Under the bed of a leather cutting table, a crosspiece joins two side beams whose inner faces are 1820 mm apart. Measured from its middle, it carries the bed's levelling screws on top at x = -485, 0 and 485 mm, each locked by an M4 screw. From below, three M4 screws at x = -780, -370 and 40, 6 mm behind its centre line, steady the top of an upright electrical plate that stands on the floor. Top and bottom faces lie 60 mm apart. Someone leaning on the bed may put 1000 N on its middle. It is welded in, and 200 are made a year.

This is a beam with threads in two opposite faces, so I take square tube, 60 x 60 x 4 mm in S235, sawn to 1820 mm. It welds straight between the side beams.

With 1000 N at midspan and the ends taken as free to turn, the moment is 455 N m. The section modulus at the middle, with its screw hole taken off, is 14,500 mm³, which gives 31 MPa. The sag is 1.3 mm at most, and less with welded ends; it springs back once the person stands up.

The wall is 4 mm because an M4 screw then has one diameter of thread without nuts, which nobody could reach inside a closed tube. Three holes are tapped in the top wall and three in the bottom one. They are drilled after welding, so that the frame's distortion doesn't shift them.

CAD program (build123d, mm):

```python
"""Plate tube."""

from build123d import *

RIGHT = (1, 0, 0)
BACK = (0, 1, 0)
UP = (0, 0, 1)
DOWN = (0, 0, -1)
SIDES = (1, -1)
PITCH = {2.5: 0.45, 3: 0.5, 4: 0.7, 5: 0.8, 6: 1, 8: 1.25, 10: 1.5, 16: 2}  # ISO 261 coarse
THICK = 2
SHIM = 3  # left between a rigid part and the welded frame, and made up with shims at its screws
HALF_CAB = 950
TUBE, WIDE, WALL, CORNER = 40, 60, 4, 6  # the wall gives an M4 screw one diameter of thread
SPAN = HALF_CAB - TUBE  # half the room between the side beams
CAB_TOP = 710
HALF_BED = 970
FRAME_TOP = CAB_TOP + WIDE
MAT_YS = (120, 1200)
BAR = 20
JACK_L = 17
JACK_GAP = 5
DECK_Z = FRAME_TOP + JACK_GAP
DECK_MID = sum(MAT_YS) / 2
CROSS_YS = (150, 520, 800, 1170, 1458)  # cross tubes
SECTOR = (HALF_BED / 2, (MAT_YS[1] - MAT_YS[0]) / 2)  # eight suction sectors
DECK_SCREW_OFFSETS = (140, 510)  # from the middle of the deck
Y_Z = 740


def at(origin, z=UP, x=None):
    """The place whose z axis points along z, and whose x axis along x."""
    return Plane(origin=origin, x_dir=x or (BACK if z[0] else RIGHT), z_dir=z).location


def pair(pitch, middle=0):
    return (middle - pitch / 2, middle + pitch / 2)


def row(pitch, count, middle=0):
    return [middle + pitch * (k - (count - 1) / 2) for k in range(count)]


def grid(xs, ys, zs):
    many = lambda v: v if isinstance(v, (list, tuple)) else (v,)
    return [(x, y, z) for x in many(xs) for y in many(ys) for z in many(zs)]


class Screws:
    """Like screws: each bears at one of the seats, passes through grip, and ends in a thread, or in a clinch nut behind a sheet so thick."""

    def __init__(self, kind, d, length, grip, way, points, places=(Location(),), sheet=0):
        self.kind, self.d, self.length, self.grip, self.sheet = kind, d, length, grip, sheet
        self.seats = [place * at(point, way) for place in places for point in points]
        self.name, self.copies, self.nuts = f"{kind} screw M{d}x{length}", [], []

    def seen_from(self, place):
        return [place.inverse() * seat for seat in self.seats]


HERE = Location()
CROSS_TUBES = [Pos(0, y, Y_Z) for y in CROSS_YS]
PLATE_TOP_SCREWS = Screws("Button", 4, 10, THICK + SHIM, DOWN, grid((-780, -370, 40), CROSS_YS[1] + 6, CAB_TOP - SHIM - THICK))
DECK = Pos(0, DECK_MID, DECK_Z)
DECK_SCREWS = Screws("Cap", 4, 25, JACK_L, UP, grid((*pair(2 * HALF_BED - BAR), *row(SECTOR[0], 3)), [s * y for y in DECK_SCREW_OFFSETS for s in SIDES], JACK_L - JACK_GAP), [DECK])  # each locks the jack that it passes through


def prism(sketch, axis, span, mode=Mode.ADD):
    """Extrudes a sketch of (y, z) along X, of (x, z) along Y, or of (x, y) along Z."""
    plane = {"X": Plane.YZ.offset(span[0]), "Y": Plane.XZ.offset(-span[0]), "Z": Plane.XY.offset(span[0])}[axis]
    extrude(plane * sketch, span[1] - span[0], dir={"X": RIGHT, "Y": BACK, "Z": UP}[axis], mode=mode)


def box_section(w, h, wall, corner=CORNER):
    with BuildSketch() as sketch:
        RectangleRounded(w, h, corner)
        RectangleRounded(w - 2 * wall, h - 2 * wall, corner - wall, mode=Mode.SUBTRACT)
    return sketch.sketch


def sink(seats, d, start, end):
    """Cuts a bore under each seat, from start to end below it."""
    with Locations(*[place * Pos(0, 0, -(start + end) / 2) for place in seats]):
        Cylinder(d / 2, end - start, mode=Mode.SUBTRACT)


def tap(*sets, place=HERE, through=0):
    """Tapped holes for these screws: blind, two pitches past the tip and drilled two more, or through a wall so thick."""
    for s in sets:
        pitch, seats = PITCH[s.d], s.seen_from(place)
        if through:
            sink(seats, s.d, s.grip - 3 * (s.kind == "Set") - 0.01, s.grip + through + 0.01)
        else:
            sink(seats, s.d, s.grip - 0.01, s.length + 2 * pitch)
            sink(seats, s.d - pitch, s.grip, s.length + 4 * pitch)


def make_cross_tube(place=CROSS_TUBES[2], *screws):
    with BuildPart() as tube:
        prism(box_section(WIDE, WIDE, WALL), "X", pair(2 * SPAN))
        tap(DECK_SCREWS, *screws, place=place, through=WALL)
    return tube.part


result = make_cross_tube(CROSS_TUBES[1], PLATE_TOP_SCREWS)
```
